A camera cage must slide up and down on its tilt drive for balance. Design the piece between them. Datum: the drive's flange face on the tilt axis; x toward the camera, y back, z up.

- Flange: 84 mm across, spigot 29.96 mm, 6 long, with cables through it; 4 mm dowel at z 31, standing 4 mm out; twelve M3 threads behind it on a 40 mm circle.
- Cage upright: a groove 50.2 mm wide and 13 deep, its mouth at x 0.5. Its back wall is cut away from z −1 to 72.5, to the groove's full depth. M6 slots run over y ±17, z −36 and 29. Travel is 6 mm up, 36 down.
- An M5 jack screw in the upright presses down at x 22, y 0, with 290 N, inside an 18 mm slot.
- A transport plunger, M8x1 with 15 mm of thread, sits at y 42.5, z 19. The housing's face is at x −2.
- Load: 50 N m of overhang.
- Outdoors, 30 a year.

The plunger sets the thickness. Its 15 mm thread, seated on the camera side, may reach at most to x −2, so 13.5 mm of metal leaves 0.5 mm to the housing. The same thickness fills the upright's groove and keeps the sliding cage 0.5 mm off the flange.

I mill it from 6061-T6, 50 mm wide for 0.2 mm of play in the groove and 80 mm high. An ear, 16 mm high, reaches out to the plunger, beyond the flange's rim.

A 30 mm bore takes the spigot and the cables. The twelve M3 screws clamp 9 mm, with their heads sunk so that the upright slides over them. Four M6 threads go right through, in rows 65 mm and columns 34 mm apart. With the camera tilted by 90°, 50 N m loads a column of two screws with 1.5 kN, far below their clamping force.

The jack screw stands on a nose, 12 wide and 7 high, in a 2 mm deep seat. At its root, 290 N x 8.5 mm gives 25 MPa.

The model, in build123d:

```python
"""Tilt saddle. On the tilt flange, let into the near upright; its ear carries the lock.

The origin lies on the tilt axis, 0.5 from the flange's face toward the camera, and x points away from the camera: x here is 0.5 less the brief's x. y and z are the brief's.
"""

import math
from types import SimpleNamespace
from build123d import *

AXIS_Z = 126  # height of the tilt axis in the whole head
TILT_X = 140
TILT_Y = -84  # the tilt axis's place in the whole head
CLEAR = {2.5: 2.9, 3: 3.4, 4: 4.5, 5: 5.5, 6: 6.6}
SINK = {3: 6.2, 4: 8, 5: 9.5, 6: 11}
LEAD_IN = 0.5
DOWEL_SLIP = {4: 4.03, 6: 6.03, 8: 8.03}
SMALL = SimpleNamespace(od=84, flange=7, pcd=74, body=64, depth=28.5, seat=20, length=56.5, bore=19, shaft=24, out_d=54, out_pcd=40, out_n=12, out_m=3, in_d=32, in_pcd=25.5, spigot=30, grip=9, gap=1.3)  # hollow strain wave unit 17
FLANGE_T = 3
CLOCK_OUT = 4
LOCK_D = 8
LOCK_WALL = 13.5
TILT_LOCK = (-19, 42.5)
CAGE_GAP = 0.5  # between the tilt flange and the upright that slides past it
CAGE_HALF = TILT_X - FLANGE_T - CAGE_GAP
SADDLE_W = 50
SADDLE_Z0 = -44
SADDLE_Z1 = 36
SADDLE_T = LOCK_WALL
SADDLE_R = 6.5
SADDLE_EAR = 16
SLIDE_SCREWS = [(y, z) for y in (-17, 17) for z in (-36, 29)]
SPINE_T = 26
NOSE_W = 12
NOSE_Z0 = 24
NOSE_Z1 = 31
JACK_X = -21.5
JACK_M = 5
JACK_SEAT = 2
DOWN = (Align.CENTER, Align.CENTER, Align.MAX)
X = Vector(1, 0, 0)
Z = Vector(0, 0, 1)


def polar(r, angle):
    return r * math.cos(math.radians(angle)), r * math.sin(math.radians(angle))


def ring(pcd, count, start=0):
    return [polar(pcd / 2, start + k * 360 / count) for k in range(count)]


def facing(points, out):
    """Places for holes and screws: z points out of the work."""
    return [Plane(origin=tuple(p), z_dir=out).location for p in points]


def on_z(points, z, out=Z):
    return facing([(x, y, z) for x, y in points], out)


def within(frame, places):
    return [frame * p for p in places]


def outline(corners, plane=Plane.XY):
    """A face through corners (x, y) or (x, y, radius)."""
    with BuildSketch(plane) as face:
        with BuildLine():
            Polyline(*(c[:2] for c in corners), close=True)
        make_face()
        for x, y, *radius in corners:
            if radius:
                fillet(face.vertices().sort_by_distance((x, y, 0))[0], radius[0])
    return face.sketch


def oblong(x0, x1, y0, y1, r, plane=Plane.XY):
    return outline([(x, y, r) if r else (x, y) for x, y in ((x0, y0), (x1, y0), (x1, y1), (x0, y1))], plane)


def add_prism(face, amount, way=Z):
    extrude(face, amount, dir=way)


def drill(places, d, depth):
    with Locations(*places):
        Cylinder(d / 2, depth, align=DOWN, mode=Mode.SUBTRACT)


def seat(place, d, depth):
    """A bored seat with its lead-in."""
    drill([place], d, depth)
    with Locations(place):
        Cone(d / 2, d / 2 + LEAD_IN, LEAD_IN, align=DOWN, mode=Mode.SUBTRACT)


TILT = Plane((TILT_X, TILT_Y, AXIS_Z), x_dir=-Z, z_dir=X).location
FLIP = Rot(180, 0, 0)
CAGE = Pos(0, TILT_Y, AXIS_Z)


def output_screws(unit, z):
    return on_z(ring(unit.out_pcd, unit.out_n), z, -Z)


def clock_pin(unit):
    """On the flange's face toward the link."""
    return on_z([(-unit.out_d / 2 - 4, 0)], -FLANGE_T, -Z)


def cut_output_mount(frame, unit, thick):
    """In a link that sits on a drive: the spigot's seat, the dowel's hole and the screw holes. The frame is the drive's."""
    seat(frame * Pos(0, 0, -FLANGE_T), unit.spigot, thick)
    drill([frame * place * FLIP for place in clock_pin(unit)], DOWEL_SLIP[4], CLOCK_OUT + 1)
    drill(within(frame, output_screws(unit, -FLANGE_T - unit.grip)), CLEAR[unit.out_m], unit.grip)


NEAR_UPRIGHT = CAGE * Pos(CAGE_HALF, 0, 0)
SADDLE_FACE = Plane.YZ.offset(CAGE_GAP - SADDLE_T)  # where the upright is clamped on it
EAR_Y, EAR_Z0, EAR_Z1 = TILT_LOCK[1] + SADDLE_EAR / 2, -TILT_LOCK[0] - SADDLE_EAR / 2, -TILT_LOCK[0] + SADDLE_EAR / 2

drive, half = NEAR_UPRIGHT.inverse() * TILT, SADDLE_W / 2
with BuildPart() as saddle:
    add_prism(outline([(-half, SADDLE_Z0, SADDLE_R), (half, SADDLE_Z0, SADDLE_R), (half, EAR_Z0, 5.5), (EAR_Y, EAR_Z0, SADDLE_R), (EAR_Y, EAR_Z1, SADDLE_R), (half, EAR_Z1, 5.5),
                       (half, SADDLE_Z1, 3), (-half, SADDLE_Z1, SADDLE_R)], SADDLE_FACE), SADDLE_T, X)
    add_prism(oblong(-NOSE_W / 2, NOSE_W / 2, NOSE_Z0, NOSE_Z1, 2, SADDLE_FACE), SPINE_T - SADDLE_T + CAGE_GAP, -X)
    cut_output_mount(drive, SMALL, SADDLE_T)
    drill(within(drive, output_screws(SMALL, -FLANGE_T - SADDLE_T)), SINK[3], SADDLE_T - SMALL.grip)
    drill(within(drive, on_z([TILT_LOCK], -FLANGE_T)), LOCK_D, SADDLE_T)  # M8x1
    drill(facing([(CAGE_GAP, y, z) for y, z in SLIDE_SCREWS], X), 6, SADDLE_T)
    drill(on_z([(JACK_X, 0)], NOSE_Z1), JACK_M + 0.2, JACK_SEAT)

result = saddle.part
```
